A lamp's head turns about the end of its arm on this part, 90 degrees each way, and friction must hold it against 0.48 N m. Distances run forward from the end of the arm, a tube 11 mm across, counterbored 7.6 mm wide and 11 mm deep. Round the tube turns a cap whose front has an inner cone, 30 degrees to the axis, ending at 1.5 mm. A sleeve bored 14 mm is screwed to the cap and turns with it. Inside the sleeve a spring, 12.7 mm outside and 7.7 inside, pushes back on this part at 6 mm with 435 N, which also draws the cap forward. A 2.5 mm stop screw in the sleeve points inward at 4.4 mm, with its tip 5.5 mm from the axis. A 4.2 mm cable runs through the middle. The joint is greased. Yearly need: 2,000.

The turn is braked by a cone, because a flat face would leave no margin once the grease brings friction down to 0.1. On the cone, friction 0.15 gives 0.15 x 435 x 5.9 / sin 30 = 0.77 N m. A flat gives half of that. The spring's own rubbing adds about 0.3, so the head still holds if the grease brings friction down to 0.1.

The part is turned from C360 brass. A 7.5 mm shank, 10 mm long, is soldered in the tube. The cone starts flush with the tube at 11 mm and widens to a 13.8 mm flange, which runs just inside the sleeve and ends at 6 mm as the spring's seat.

Half of the flange's edge is milled down to 10.2 mm over the front 3.2 mm. The stop screw runs in this track with 0.4 mm under its tip and meets an end after 90 degrees each way. The ends are relieved for the cutter. The 5 mm bore has chamfered mouths for the cable.

CAD program (FreeCAD, mm):

```python
"""Swivel spindle."""

import math

import FreeCAD as App
import Part
from FreeCAD import Vector

EDGE = 0.5  # broken edges
BOOM_D = 11
SLEEVE_D = 18
SWIVEL_BALL_D = 13.8
STEM_BORE = 5
FLANGE_L, SHANK_D, SHANK_L = 6, 7.5, 10  # the spindle that the swivel turns on
BRAKE_ANGLE = 30
TURN_SCREW = 2.5
TRACK_D, TRACK_L, TRACK_RELIEF = 10.2, 3.2, 2  # its track in the spindle's flange
BRAKE_SLOPE = math.tan(math.radians(BRAKE_ANGLE))

r, shank, bore = SWIVEL_BALL_D / 2, SHANK_D / 2, STEM_BORE / 2
profile = [
    (bore + EDGE, -SHANK_L), (shank - 0.3, -SHANK_L), (shank, 0.3 - SHANK_L), (shank, 0),
    (BOOM_D / 2, 0), (r, (r - BOOM_D / 2) / BRAKE_SLOPE), (r, FLANGE_L),
    (bore + EDGE, FLANGE_L), (bore, FLANGE_L - EDGE), (bore, EDGE - SHANK_L),
]
points = [Vector(x, 0, z) for x, z in profile]
spindle = Part.Face(Part.makePolygon(points + points[:1])).revolve(
    Vector(0, 0, 0), Vector(0, 0, 1), 360
)

# half a turn of track, relieved at its ends
floor = FLANGE_L - TRACK_L
x1 = TRACK_D / 2
x2 = x1 + TRACK_RELIEF
y1 = -TURN_SCREW / 2
y2 = y1 + TRACK_RELIEF
ym = (y1 + y2) / 2
a, b = Vector(x1, y1, floor), Vector(x2, y1, floor)
c, d = Vector(x2, y2, floor), Vector(x1, y2, floor)
slot = Part.Wire([
    Part.makeLine(a, b),
    Part.Arc(b, Vector(x2 + TRACK_RELIEF / 2, ym, floor), c).toShape(),
    Part.makeLine(c, d),
    Part.Arc(d, Vector(x1 - TRACK_RELIEF / 2, ym, floor), a).toShape(),
])
relief = Part.Face(slot).extrude(Vector(0, 0, TRACK_L))
reliefs = [relief, relief.mirror(Vector(0, 0, 0), Vector(1, 0, 0))]
track = (
    Part.makeBox(SLEEVE_D, r + TURN_SCREW, TRACK_L, Vector(-SLEEVE_D / 2, y1, floor))
    .cut(Part.makeCylinder(TRACK_D / 2, TRACK_L, Vector(0, 0, floor)))
    .multiFuse(reliefs)
    .removeSplitter()
)

result = spindle.cut(track).removeSplitter()
Part.show(result)
```
